This piece closes the side of a 200 x 290 mm instrument case between its upper and lower shells. Left and right sides mirror each other, and so do the two shells' edges.

From the case's middle at mid-height, the shells' edges run 14.7 mm above and below, 100 mm out. Further in they curve away from mid-height on a 105 mm radius, to 16.0 mm at 97.6 mm out. Their rims are 2.4 mm thick. Behind them, ribs stand 95.9 mm out, at y -85, -25, 35, 88 and 113.5. The front panel begins at y 119.6. From y -112 to the rear, the shells have a wall of their own: its outside is 97.2 mm out at mid-height and leans outward by 4.5 degrees above and below. The band should overlap it, but stop before the rear corner at y -123.

It must stay put with no fixings to see when the unit is lifted by its sides, and stand wiping with water and ethanol. It closes a mains-powered case. We need 8,000 a year, from a mould without slides.

Since the two shell edges match, a band that is symmetrical about mid-height fits either side when turned over. One injection mould then makes all 8,000. Flame-retardant ABS suits a mains enclosure.

Two tongues hold it, 1.2 mm thick, reaching 3 mm behind the edges. They fill the space between rims and ribs to within 0.5 mm, so closing the case traps the band without screws. Their outer tips are bevelled 0.6 mm to find the way in.

The band runs from y -122.5 to 119.4, which leaves 0.2 mm to the panel. Its face is hollow, 1.4 mm in from the case's side at the middle and 0.4 at the edges, so the body is 2.4 to 3.4 mm thick. Behind y -111.4 the back is cut away to follow the leaning wall, and the tongues end there. That leaves 1.35 mm at the middle to lap over the wall, 1.2 at the edges and only 1.0 at the thinnest, about 8.5 mm above and below the middle. A round notch of 15.5 mm radius ends the band at the rear.

Everything draws square to the face.

CAD program (build123d, mm):

```python
"""Side band."""

import math
from functools import cache
from build123d import *

WIDTH = 200
DEPTH = 290
REAR_R, FRONT_R, BAY, BAY_DEPTH = 22, 28, 41, 3
EDGE, RIM, CROWN_FLAT, CROWN_R = 28.5, 10, 48, 105
GAP = 0.1
TOP = EDGE + RIM
WAIST, WAIST_LEAN, WAIST_END = 2.8, 4.5, -112
BELT_FRONT, BELT_SIDE, BELT_HOLLOW = 1, 1.4, 1
TONGUE_OUT, TONGUE_IN, TONGUE_H, TONGUE_BEVEL = 2.6, 3.8, 3, 0.6
BAND_FRONT, BAND_REAR, NOTCH_Y, NOTCH_R = 119.5, -122.5, -114.5, 15.5


def tan(degrees):
    return math.tan(math.radians(degrees))


def edge_at(x):
    """Height of a rim's edge above the seam."""
    return EDGE - CROWN_R + math.sqrt(CROWN_R**2 - max(abs(x) - CROWN_FLAT, 0) ** 2)


SIDE_EDGE = edge_at(WIDTH / 2)


def outline(side, end, inset):
    """The case's plan, drawn in at the sides and ends, with corners and bay to suit the inset."""
    x, y, bay = WIDTH / 2 - side, DEPTH / 2 - end, BAY + 0.4 * inset
    with BuildSketch() as plan:
        Rectangle(2 * x, 2 * y)
        fillet(plan.vertices().group_by(Axis.Y)[0], REAR_R - inset)
        fillet(plan.vertices().group_by(Axis.Y)[-1], FRONT_R - inset)
        Polygon((-bay, y - BAY_DEPTH), (bay, y - BAY_DEPTH), (bay + BAY_DEPTH, y), (-bay - BAY_DEPTH, y), align=None, mode=Mode.SUBTRACT)
    return plan.sketch


@cache
def barrel(height):
    """The crowned section of the case, so much beyond the rims' edges, along the whole depth."""
    reach = WIDTH / 2 + 6
    with BuildPart() as body:
        with BuildSketch(Plane.XZ):
            with BuildLine():
                flat = Line((0, EDGE + height), (CROWN_FLAT, EDGE + height))
                arc = TangentArc(flat @ 1, (reach, edge_at(reach) + height), tangent=(1, 0))
                Polyline(arc @ 1, (reach, 0), (0, 0), flat @ 0)
            make_face()
            mirror(about=Plane.YZ)
            mirror(about=Plane.XZ)
        extrude(amount=DEPTH, both=True)
    return body.part


@cache
def belt():
    """The dark belt as a solid: hollow-faced at the sides, with a tongue behind each rim."""
    with BuildPart() as tongues:
        extrude(outline(*[TONGUE_OUT] * 3), TOP, both=True)
        add(barrel(TONGUE_H), mode=Mode.INTERSECT)
    with BuildPart() as body:
        loft([Pos(Z=z) * outline(BELT_SIDE - BELT_HOLLOW * (z / SIDE_EDGE) ** 2, BELT_FRONT, BELT_FRONT) for z in (-EDGE, 0, EDGE)])
        add(barrel(-GAP), mode=Mode.INTERSECT)
        add(tongues)
    return body.part


def lap(over):
    """The room that the shells' rear wall takes under the end of a band."""
    wall, lean = WIDTH / 2 - WAIST + over, TOP * tan(WAIST_LEAN)
    with BuildPart() as room:
        with BuildSketch(Plane.XZ.offset(-WAIST_END - 0.6)):
            Polygon((0, -TOP), (wall + lean, -TOP), (wall, 0), (wall + lean, TOP), (0, TOP), align=None)
        extrude(amount=40)
    return room.part


with BuildPart() as band:
    add(belt())
    with Locations((WIDTH / 2 - TONGUE_IN, BAND_REAR)):
        Box(10, BAND_FRONT - GAP - BAND_REAR, 2 * TOP, align=(Align.MIN, Align.MIN, Align.CENTER), mode=Mode.INTERSECT)
    tips = band.edges().filter_by(Axis.Y).filter_by(lambda edge: abs(edge.center().Z) > SIDE_EDGE + TONGUE_H)
    chamfer(tips.group_by(Axis.X)[-1], TONGUE_BEVEL)
    add(lap(GAP / 2), mode=Mode.SUBTRACT)
    with BuildSketch(Plane.YZ):
        with Locations((NOTCH_Y - NOTCH_R, 0)):
            Circle(NOTCH_R)
    extrude(amount=WIDTH, mode=Mode.SUBTRACT)

result = band.part
```
